A crosspiece spans the crystal carousel of a vacuum sensor head; 300 a year. Origin: the axle's top end, on its axis; y toward the window, z up.

- Axle: 7.95 mm, M4 tapped. The carousel's 20 mm hub ends at z = -2.2.
- Two detent plungers at y = ±7, pointing down: body 4 x 5 mm, collar 4.6 x 1 mm, collar face at z = -2. Together they push up with 17.6 N.
- Signal post at y = 21: foot 8 x 4.8 mm, shoulder at z = 8. Below it, a wire bush, 7.08 x 4 mm, seated at z = -1.
- Fixed contact at (-14, 21): 5 mm insulator spigots on both sides of a 2.5 mm thickness, lower side at z = -1.
- Keyway 12.05 mm wide at y = -38.5, floor z = 5; a 4.95 mm spindle passes through it.
- Cover: bore 80.4 mm about y = -5, its top at z = 8, its rim at z = 4.5 beyond 37 mm radius.
- The bridge must lift off for service and conduct current.

Everything on this piece is located from the axle, so I mill it from one 304L blank from two sides, with the axle, plunger and bush seats cut from below in one set-up.

A 12 mm wide, 9 mm deep arm runs from keyway to window. An 8 mm seat, 2 mm deep, drops over the axle, and a counterbored hole takes an M4 screw with its head sunk. The plunger bores go right through, so nothing traps gas.

At the keyway the arm thins to a 2.5 mm tongue, 0.5 mm above the floor. It stops rotation without resting there, and a 7 mm gap forks it round the spindle.

At the window two wings reach out to 39.8 mm from the cover's axis and guide its bore with 0.4 mm to spare. They are 5.5 mm thick, so the cover's rim comes to rest on them just as its top meets the arm. One wing is cut to 2.5 mm for the contact. Inside corners have 3.5 mm radii for the cutter.

The part in FreeCAD (millimetres):

```python
"""Bridge.

Origin: on the cover's axis, level with the arm's underside, z up.
The brief's datum, the axle's top end, is at (0, 5, 1) here.
"""

import FreeCAD as App
import Part
from FreeCAD import Vector
import math

BRAZE = 0.1  # braze gap, on diameter
CORNER_R = 3.5  # milled inside corners
MODULE = 0.5
WHEEL_TEETH = 132
PINION_TEETH = 22
WHEEL_Y = 5
PINION_Y = WHEEL_Y - MODULE * (WHEEL_TEETH + PINION_TEETH) / 2
STATION_R = 21
WINDOW_Y = WHEEL_Y + STATION_R
BASE_D = 79.6
BUSH_D = 7
AXLE_D = 8
AXLE_SEAT_H = 2
AXLE_HOLE = 4.5
HEAD_ROOM_D = 7.5
HEAD_ROOM_H = 4.4
HUB_D = 20
RETAINER_T = 2.5
SPIGOT_HOLE = 5.2
BOSS_H = 1
ARM_W = 12
BRIDGE_T, EAR_X, EAR_W = 9, -14, 16
WING_X = math.sqrt((BASE_D / 2 - ARM_W / 2) ** 2 - WINDOW_Y**2)  # centres of the wings' round ends, which guide the cover's bore
TONGUE_T = 2.5
TONGUE_Y = -28
TONGUE_GAP = 7
DETENT_R = 7
PLUNGER_D = 4
COLLAR_T = 1
COLLAR_HOLE = 4.7
COVER_T = 5
COVER_WEB = 1.5
POST_FOOT_D = 8
POST_FOOT_L = 4.8
WING_T = BRIDGE_T + COVER_WEB - COVER_T  # the shut cover's rim lies on the wings
DETENTS = [(0, WHEEL_Y - DETENT_R), (0, WHEEL_Y + DETENT_R)]


def holes(piece, places, d, z, length):
    """Takes upright holes out of the piece, rising from z."""
    return piece.cut([Part.makeCylinder(d / 2, length, Vector(x, y, z)) for x, y in places])


def corner(start, end, centre):
    """An inside corner's arc of CORNER_R."""
    middle = centre + ((start + end) * 0.5 - centre).normalize() * CORNER_R
    return Part.Arc(start, middle, end).toShape()


def bridge_outline():
    arm_x = ARM_W / 2
    corner_x = arm_x + CORNER_R
    wing_y = WINDOW_Y - ARM_W / 2
    hub_r = HUB_D / 2
    # the corners between arm and hub touch both
    corner_dy = math.sqrt((hub_r + CORNER_R) ** 2 - corner_x**2)
    touch = hub_r / (hub_r + CORNER_R)
    touch_x, touch_dy = corner_x * touch, corner_dy * touch

    sides = []
    for side in (1, -1):
        foot = Vector(side * arm_x, PINION_Y, 0)
        arm_low = Vector(side * arm_x, WHEEL_Y - corner_dy, 0)
        hub_low = Vector(side * touch_x, WHEEL_Y - touch_dy, 0)
        hub_side = Vector(side * hub_r, WHEEL_Y, 0)
        hub_high = Vector(side * touch_x, WHEEL_Y + touch_dy, 0)
        arm_high = Vector(side * arm_x, WHEEL_Y + corner_dy, 0)
        arm_end = Vector(side * arm_x, wing_y - CORNER_R, 0)
        wing_start = Vector(side * corner_x, wing_y, 0)
        wing_low = Vector(side * WING_X, wing_y, 0)
        wing_tip = Vector(side * (WING_X + ARM_W / 2), WINDOW_Y, 0)
        wing_high = Vector(side * WING_X, WINDOW_Y + ARM_W / 2, 0)
        sides.append([
            Part.makeLine(foot, arm_low),
            corner(arm_low, hub_low, Vector(side * corner_x, WHEEL_Y - corner_dy, 0)),
            Part.Arc(hub_low, hub_side, hub_high).toShape(),
            corner(hub_high, arm_high, Vector(side * corner_x, WHEEL_Y + corner_dy, 0)),
            Part.makeLine(arm_high, arm_end),
            corner(arm_end, wing_start, Vector(side * corner_x, wing_y - CORNER_R, 0)),
            Part.makeLine(wing_start, wing_low),
            Part.Arc(wing_low, wing_tip, wing_high).toShape(),
        ])
    right, left = sides
    top = Part.makeLine(Vector(WING_X, WINDOW_Y + ARM_W / 2, 0), Vector(-WING_X, WINDOW_Y + ARM_W / 2, 0))
    bottom = Part.makeLine(Vector(-arm_x, PINION_Y, 0), Vector(arm_x, PINION_Y, 0))
    return Part.Face(Part.Wire(right + [top] + left[::-1] + [bottom]))


bridge = bridge_outline().extrude(Vector(0, 0, BRIDGE_T))
bridge = bridge.fuse(Part.makeCylinder(HUB_D / 2, BOSS_H, Vector(0, WHEEL_Y, -BOSS_H))).removeSplitter()

cut_w = ARM_W + 2 * CORNER_R
cut_y = WINDOW_Y - cut_w / 2
for x in (ARM_W / 2, -ARM_W / 2 - BASE_D / 2):
    bridge = bridge.cut(Part.makeBox(BASE_D / 2, cut_w, BRIDGE_T, Vector(x, cut_y, WING_T)))
# one wing is thinned for the fixed contact
bridge = bridge.cut(Part.makeBox(EAR_W, cut_w, BRIDGE_T, Vector(EAR_X - EAR_W / 2, cut_y, RETAINER_T)))
bridge = bridge.cut(Part.makeBox(ARM_W, ARM_W, BRIDGE_T - TONGUE_T, Vector(-ARM_W / 2, TONGUE_Y - ARM_W, 0)))

bridge = holes(bridge, [(0, PINION_Y)], TONGUE_GAP, 0, BRIDGE_T)
bridge = holes(bridge, [(0, WINDOW_Y)], BUSH_D, 0, BRIDGE_T)
bridge = holes(bridge, [(0, WINDOW_Y)], POST_FOOT_D + BRAZE, BRIDGE_T - POST_FOOT_L, POST_FOOT_L)
bridge = holes(bridge, [(EAR_X, WINDOW_Y)], SPIGOT_HOLE, 0, BRIDGE_T)
bridge = holes(bridge, [(0, WHEEL_Y)], AXLE_HOLE, -BOSS_H, BOSS_H + BRIDGE_T)
bridge = holes(bridge, [(0, WHEEL_Y)], HEAD_ROOM_D, BRIDGE_T - HEAD_ROOM_H, HEAD_ROOM_H)
bridge = holes(bridge, [(0, WHEEL_Y)], AXLE_D, -BOSS_H, AXLE_SEAT_H)
bridge = holes(bridge, DETENTS, PLUNGER_D, -BOSS_H, BOSS_H + BRIDGE_T)
bridge = holes(bridge, DETENTS, COLLAR_HOLE, -BOSS_H, COLLAR_T)

result = bridge.removeSplitter()
Part.show(result)
```
